- In a drone's camera gimbal, this part hangs from the pan motor and carries the roll motor.
- Datum: centre of the pan motor's lower face, with the pan axis pointing down.
- The roll axis is level, crosses the pan axis 49 mm below the datum, and the roll motor's back face stands 54 mm from the pan axis.
- Both motors have four M2.5 threads on a 16 mm circle at 45° and a hollow shaft with a 4 mm bore for leads.
- The camera and its frame swing about the roll axis within a radius of 39 mm, as far back as 40 mm from the pan axis. That room must stay free.
- Hung mass: about 0.15 kg. Pan torque: 0.2 N m at most.
- The picture suffers from any springing.
- 120 a year, outdoors.

Two motor faces at right angles need an angle bracket, and at 120 a year one laser cut and one bend make it. 5052-H32 takes the bend without cracking; I give it a 3 mm inside radius.

Strength hardly matters: 1.5 N at 54 mm makes 80 N mm, or about 4 MPa in a strip 28 × 2 mm. Stiffness sets the thickness. The camera's weight springs the strip by roughly 0.2 mm, and 1.5 mm sheet would give 2.4 times as much.

The strip runs out along the pan motor's face, then down behind the roll motor. Its level leg ends 47 mm above the roll axis, so the swinging camera clears it by 8 mm. Both ends are rounded to the strip's width about the motor axes. Each has a 6 mm hole for the leads and four 2.9 mm screw holes.

CAD program (CadQuery, mm):

```python
"""Pan yoke."""

import cadquery as cq

HUB_Z = 366
CLEAR = {2.2: 2.5, 2.5: 2.9, 2.9: 3.2, 3: 3.4, 4: 4.5}  # clearance holes

MOUNT_POST_L = 30
GIMBAL_PLATE_T = 1.5
MOUNT_Z = HUB_Z - MOUNT_POST_L - GIMBAL_PLATE_T
DAMPER_GAP = 12
CARRIER_Z = MOUNT_Z - DAMPER_GAP - GIMBAL_PLATE_T
DRUM_H = 23
PEDESTAL_H = 15
PAN_MOTOR, SMALL_MOTOR, GIMBAL_CIRCLE, GIMBAL_BORE = (42, 8, 18), (28, 5, 9), 16, 6  # diameter, stator's and rotor's length
PAN_Z = CARRIER_Z - DRUM_H - PEDESTAL_H
YOKE_TOP = PAN_Z - sum(PAN_MOTOR[1:])
BALL_Z = 208
YOKE_T = 2
YOKE_W = 28
YOKE_BEND_R = 3
ROLL_FACE = 40
YOKE_BACK = ROLL_FACE + sum(SMALL_MOTOR[1:])


def motor_face(end):
    """The holes at either end of a gimbal motor."""
    return (
        end.circle(GIMBAL_BORE / 2)
        .polarArray(GIMBAL_CIRCLE / 2, 45, 360, 4)
        .circle(CLEAR[2.5] / 2)
        .extrude(YOKE_T)
    )


def yoke(reach, rise):
    """An angle between two motors: one on the z axis, the other that high on the upright, whose inner face is at x = reach."""
    angle = (
        cq.Workplane("XZ")
        .polyline([(0, 0), (reach + YOKE_T, 0), (reach + YOKE_T, rise), (reach, rise), (reach, YOKE_T), (0, YOKE_T)])
        .close()
        .extrude(YOKE_W / 2, both=True)
        .edges(cq.selectors.NearestToPointSelector((reach, 0, YOKE_T)))
        .fillet(YOKE_BEND_R)
        .edges(cq.selectors.NearestToPointSelector((reach + YOKE_T, 0, 0)))
        .fillet(YOKE_BEND_R + YOKE_T)
    )
    for end in (cq.Workplane("XY"), cq.Workplane("YZ", origin=(reach, 0, rise))):
        angle = angle.union(end.circle(YOKE_W / 2).extrude(YOKE_T))
        angle = angle.cut(motor_face(end))
    return angle


PAN_YOKE = (YOKE_BACK, YOKE_TOP - BALL_Z)

result = yoke(*PAN_YOKE)
```
